- Protects two work lamps at the front of a slope mower from branches and stones, and lets them shine forward.
- Datum: the middle of the front beam's upper front edge. The beam is 582 wide and 50 deep; sizes in mm.
- Lamps: 72 diameter, centres 198 either side and 62 up, lenses 3.5 behind the beam's face. Each stands on a foot with one M6 bolt, 40 back.
- Behind the beam a 25 mm lift tube runs across the machine. With the mowing deck fully raised it comes to 49.5 from the beam's face, its middle 68 up.
- Rain, mud, knocks from twigs.
- 500 a year.

Both lamps can share one guard, which saves parts and keeps the two sides in line. It is a single 2 mm S235 sheet, laser-cut and folded.

The middle lies on the beam, where two M6 bolts hold it. From there the strip slants up at each side and runs outward over the lamps, 108 mm above the beam and 8 clear of them. A grille folds down in front of each lamp. Its lower edge turns back as a sole, which the lamp's own bolt clamps, so the grille is held at top and bottom.

The rear edge stops 45 mm behind the beam's face, 4.5 short of the lift tube. The grille has eleven slots, 4.5 mm high at 8 mm pitch. About 44 % of its slotted area is bars, and I accept that loss of light.

CAD program (CadQuery, mm):

```python
"""Lamp hood. One strip rises from the front beam to both hoods; the grilles fold down from their tops, and the lamps' bolts clamp their soles.

The datum, the middle of the beam's upper front edge, lies at (-418, 0, 340); -x is forward and z is up."""

import cadquery as cq

SIDES = (-1, 1)
CLEAR = {3: 3.4, 4: 4.5, 5: 5.5, 6: 6.6, 8: 9, 10: 11}
FRONT_X = -418
RAIL_TOP = 340
BEAM_W = 50
BEAM_X = FRONT_X + BEAM_W / 2
SHEET = 2
HOOD_TOP, HOOD_X, HOOD_BACK, HOOD_FOOT, HOOD_KNEE, HOOD_Y, HOOD_CHIN = 448, -420, -373, 102, 168, 296, 247
HOOD_SCREW_Y = 83
LAMP_Y = 198
LAMP_BOLT_X = 15
GRILLE_SLOTS = 11
GRILLE_PITCH = 8


def side(y):
    """The plane at y in which a point is (x, z); it extrudes toward -y."""
    return cq.Workplane("XZ", origin=(0, y, 0))


def across(x):
    return cq.Workplane("YZ", origin=(x, 0, 0))


def outline(*points):
    """A polygon; a point's third number rounds that corner."""
    corners = [p[:2] for p in points]
    sketch = cq.Sketch().polygon([*corners, corners[0]])
    for x, y, radius in points:
        if radius:
            sketch = sketch.reset().vertices(cq.selectors.NearestToPointSelector((x, y, 0))).fillet(radius)
    return sketch.reset()


def folded(t, *points):
    """The section of a sheet t thick, bent to an inside radius of t. The points follow one face, and the metal lies to their left."""
    ways = [(cq.Vector(*b) - cq.Vector(*a)).normalized() for a, b in zip(points, points[1:])]
    near, far = [], []
    for k, p in enumerate(points):
        a, b = ways[max(k - 1, 0)], ways[min(k, len(ways) - 1)]
        shift, turn = cq.Vector(-a.y - b.y, a.x + b.x) * (t / (1 + a.dot(b))), a.cross(b).z
        radii = (0, 0) if abs(turn) < 1e-6 else (2 * t, t) if turn > 0 else (t, 2 * t)
        near.append((*p, radii[0]))
        far.append((p[0] + shift.x, p[1] + shift.y, radii[1]))
    return outline(*near, *far[::-1])


BEAM_SCREWS = [(x, s * y) for x, y in ((0, HOOD_SCREW_Y), (LAMP_BOLT_X, LAMP_Y)) for s in SIDES]

t, foot, fold = SHEET, RAIL_TOP + SHEET, HOOD_TOP - 2 * SHEET
lean = (HOOD_KNEE - HOOD_FOOT) / (HOOD_TOP - foot)
path = [(HOOD_Y, HOOD_TOP), (HOOD_KNEE, HOOD_TOP), (HOOD_FOOT, foot)]
inner = lambda z: HOOD_FOOT + (z - foot) * lean
outer = lambda z: min(HOOD_Y, HOOD_CHIN + (z - foot) * (HOOD_Y - HOOD_CHIN) / (420 - foot))

hood = cq.Workplane()
for x, half in ((HOOD_X + 2 * t, path), (HOOD_X + t + 0.3, [(inner(fold - 4), fold - 4), path[-1]])):
    section = folded(t, *half, *[(-y, z) for y, z in half[::-1]])
    hood = hood.add(across(x).placeSketch(section).extrude(HOOD_BACK - x))
hood = hood.combine()

# One grille, with its top fold and its sole
start = HOOD_KNEE + 4
top = folded(t, (HOOD_X + 8, HOOD_TOP), (HOOD_X, HOOD_TOP), (HOOD_X, fold - 4))
sole = folded(t, (HOOD_X, foot + 8), (HOOD_X, RAIL_TOP), (BEAM_X + LAMP_BOLT_X + 8, RAIL_TOP))
sole_start, sole_end = HOOD_FOOT + 36, HOOD_CHIN - 3
face = [(inner(fold), fold), (inner(foot + t), foot + t), (outer(foot + t), foot + t), (HOOD_Y, 420), (HOOD_Y, fold)]
grille = (
    across(HOOD_X).polyline(face).close().extrude(t)
    .union(side(HOOD_Y).placeSketch(top).extrude(HOOD_Y - start))
    .union(side(sole_end).placeSketch(sole).extrude(sole_end - sole_start))
)

slots = across(HOOD_X)
for k in range(GRILLE_SLOTS):
    z = HOOD_TOP - 14 - GRILLE_PITCH * k
    a, b = inner(z) + 14, outer(z - 4) - 11
    slots = slots.moveTo((a + b) / 2, z).slot2D(b - a + 4.5, 4.5)
grille = grille.cut(slots.extrude(t))

hood = hood.union(grille).union(grille.mirror("XZ"))

screws = (
    cq.Workplane("XY", origin=(BEAM_X, 0, RAIL_TOP))
    .pushPoints(BEAM_SCREWS)
    .circle(CLEAR[6] / 2)
    .extrude(t)
)
result = hood.cut(screws)
```
